- Closes the mouth of a motor's winding slot, keeps the wires in, and insulates them from the iron at 400 V, or 690 V in star.
- Datum: the motor's axis. The slot's floor at the mouth lies at radius 44.4 and has a 2.8 mm opening in its middle.
- The slot's sides carry a 0.25 mm liner. Between the liner's faces it is 6.4 mm wide at the floor, and each side leans out by 7.5°.
- The core is 180 mm long, and the liner stands out 3 mm at each end.
- Bare iron must be at least 3 mm from the wire, measured along the surfaces.
- It is pushed in from one end after winding, then varnished and baked in. The winding stays below 130 °C.
- 24 go in each motor, 120,000 a year.

A flat strip would close the opening, but at its edges the wire would lie right beside the end of the liner, next to bare iron. So the wedge is a U. Its legs are 3.5 mm high and lie inside the liner, and a spark has to go up and over them, more than 3 mm.

Polyester film stands the voltage and 130 °C. At 0.35 mm it is stiff enough to push in from the end. A steel-rule die cuts the strip, and a hot form bends it, with a 0.4 mm inside radius. The legs lean out with the slot's sides. The floor of the U is more than twice as wide as the opening, so it can't drop toward the rotor.

It is 186 mm long, flush with the liner at both ends.

The part in CadQuery (millimetres):

```python
"""Slot wedge. A U that closes the slot; its legs lap the liner, so the wire is over 3 from bare iron."""

from math import cos, radians, sin, tan
import cadquery as cq

STACK_L = 180
SLOTS, SLOT_AT, SLOT_R, SLOT_FLANK, LINER_T, LINER_CUFF = 24, 56.5, 5, 11.5, 0.25, 3
WEDGE_T, WEDGE_LEG, WEDGE_BEND = 0.35, 3.5, 0.4
WEDGE_AT = SLOT_AT - SLOT_R * sin(radians(180 / SLOTS)) - SLOT_FLANK * cos(radians(180 / SLOTS))


def polar(r, angle):
    return r * cos(radians(angle)), r * sin(radians(angle))


def slot_mouth(inset):
    """The lined slot's narrow end, as far as the wedge's legs reach."""
    lean, floor, bend = 180 / SLOTS, WEDGE_AT + inset, WEDGE_BEND + WEDGE_T - inset
    x, y = polar(SLOT_R - LINER_T - inset, 90 + lean)
    run, drop = polar(SLOT_FLANK - WEDGE_LEG, lean)
    tip, half = SLOT_AT + x - run, y - (SLOT_AT + x - floor) * tan(radians(lean))
    return (
        cq.Workplane("XY")
        .polyline([(tip, y - drop), (floor, half), (floor, -half), (tip, drop - y)])
        .close()
        .extrude(STACK_L + 2 * LINER_CUFF)
        .edges("|Z and <X")
        .fillet(bend)
    )


wedge = slot_mouth(0).cut(slot_mouth(WEDGE_T))

result = wedge
```
